- Supports a crossbar on the flat plastic deck of a small hull.
- The bar is 25 mm square, and its underside lies 6 mm above the deck.
- Datum: the middle of the bar. Two M8 bolts come up through the deck at 78 mm to either side and clamp the bar down.
- In the deck each bolt runs in a stainless steel sleeve of 14 mm outside diameter, flush with the deck's surface.
- The narrowest deck it must suit is flat for 183 mm along the bar.
- The hull hangs from the bar with up to 190 N, and the bar is pushed and twisted in handling.
- Seawater gets everywhere.
- Quantity: 120 a year.

The clamp force must go from bar to sleeves through metal, because plastic would creep and let the bolts slacken. A flat aluminium plate 6 mm thick fills the gap.

It is 25 mm wide, the full width of the bar, so that the bar cannot roll on it. It is 180 mm long, which nearly uses up the flat of the deck and gives the longest base. The 8.5 mm holes clear the M8 bolts and still leave a full ring of plate on each 14 mm sleeve.

Laser cutting makes outline and holes in one pass. The corners have a 5 mm radius, and tumbling takes off the burr. The plate is bedded on the deck in polyurethane sealant, to keep seawater from collecting between aluminium and stainless steel.

CAD program (build123d, mm):

```python
"""Bar seat. As wide as the bar, so that the bar cannot roll on the deck; z = 0 is the deck, 18.5 below the middle of the bar"""

from build123d import *

SIDES = (-1, 1)  # x runs across to starboard, y forward, z up
SEAT_L, SEAT_T, BAR_BOLT_X, BAR_BOLT_HOLE = 180, 6, 78, 8.5  # a bar lies on a bedded seat plate, and two M8 bolts clamp it, metal on metal
BAR = 25
width = BAR
thick = SEAT_T
hole = BAR_BOLT_HOLE

with BuildPart() as plate:
    with BuildSketch():
        RectangleRounded(SEAT_L, width, 5)
        with Locations([(s * BAR_BOLT_X, 0) for s in SIDES]):
            Circle(hole / 2, mode=Mode.SUBTRACT)
    extrude(amount=thick)

result = plate.part
```
